A bicycle chain is closed by two like halves, each a plate with one of these pins, and each pin hooks into the other half's plate. Heights are from the chain's middle plane. On one side the pin stays fixed in its own plate, from 2.00 to 2.75 mm, in a 3.65 mm hole that widens to 3.94 mm over the last 0.25 mm; it is fitted from outside. Up to 1.90 mm each side, an inner link with 3.70 mm bores turns on it. On the far side it enters a 3.70 mm hole and slides through a 2.96 mm throat into a 3.1 mm seat, whose floor lies between 2.00 and 2.50 mm. It should snap in with a push on the pedal, and may reach 2.80 mm on either side. Each end carries 1,250 N, and 4,000 N without breaking. Two million a year, for outdoor use.

Everything has to pass through the pin's own plate first, so the thickest part is at the fixed end. The head and running length are 3.6 mm, which clears the 3.65 mm hole and leaves 0.1 mm of play in the inner link. The shank behind them is 3.7 mm, 0.05 mm tight, and its widened end fills the plate's funnel and stops the pin.

At the hooked end a 3.0 mm neck is 0.04 mm wider than the throat, so it snaps through and stays. It is 0.6 mm long for a 0.5 mm floor. The 0.2 mm thick head overlaps the loaded edge of the seat by 0.3 mm and ends at 2.7 mm, or up to 2.8 mm when the halves shift by their 0.1 mm of play. That just keeps to the limit: a 0.3 mm head would reach 2.9 mm, 0.1 mm too far.

The pin is solid. The neck has 7.07 mm², so 4,000 N gives 566 MPa in shear, and boring out the two pins of a chain would save only about 0.2 g.

It is headed from 16MnCr5, the neck rolled, then carburised, ground in one plunge with a formed wheel, chromised against wear, and hardened.

The part in CadQuery (millimetres):

```python
"""Quick link pin."""

import cadquery as cq
from math import radians, tan

INNER_WIDTH = 2.18  # at least
PLATE_T = 0.75  # precision strip, +-0.015
HOLE_D = 3.55  # in the chain's riveted links; this pin's own plate has SHANK_STEP more
FUNNEL_DEPTH = PLATE_T / 3  # takes the widened end of the pin
FUNNEL_ANGLE = 60  # included angle
FUNNEL_D = HOLE_D + 2 * FUNNEL_DEPTH * tan(radians(FUNNEL_ANGLE / 2))
ROLLER_L_TOL = 0.02
ROLLER_L = INNER_WIDTH + ROLLER_L_TOL
PIN_D = HOLE_D + 0.05  # head and running length: free in the pin's own plate and in the inner link
PIN_L = 5.6  # room across the chain; the head's end stays short of it by HEAD_PLAY
ROLLER_PLAY = 0.05  # each side
SIDE_PLAY = 0.1  # each side, between the inner link and the plate
INNER_Z = ROLLER_L / 2 + ROLLER_PLAY + PLATE_T
OUTER_Z = INNER_Z + SIDE_PLAY
SHANK_STEP = 0.1  # the pin is thicker in its own plate, so that its running face passes that hole
HEAD_PLAY = 0.1  # the head moves out by this when the halves shift
HEAD_T = 0.2
NECK_D = 3
NECK_L = 0.6
HEAD_Z = HEAD_PLAY - PIN_L / 2
NECK_Z = HEAD_Z + HEAD_T
PIN_END = [(PIN_D / 2, OUTER_Z + PLATE_T - FUNNEL_DEPTH), (FUNNEL_D / 2, OUTER_Z + PLATE_T), (FUNNEL_D / 2, PIN_L / 2)]
QUICK_PIN_SKIN = [(PIN_D / 2, HEAD_Z), (PIN_D / 2, NECK_Z), (NECK_D / 2, NECK_Z),
                  (NECK_D / 2, NECK_Z + NECK_L), (PIN_D / 2, NECK_Z + NECK_L), (PIN_D / 2, INNER_Z),
                  *[(r + SHANK_STEP / 2, z) for r, z in [(PIN_D / 2, OUTER_Z), *PIN_END]]]

pin = (
    cq.Workplane("XZ")
    .polyline([(0, HEAD_Z), *QUICK_PIN_SKIN, (0, PIN_L / 2)])
    .close()
    .revolve(360, (0, 0, 0), (0, 1, 0))
)

result = pin
```
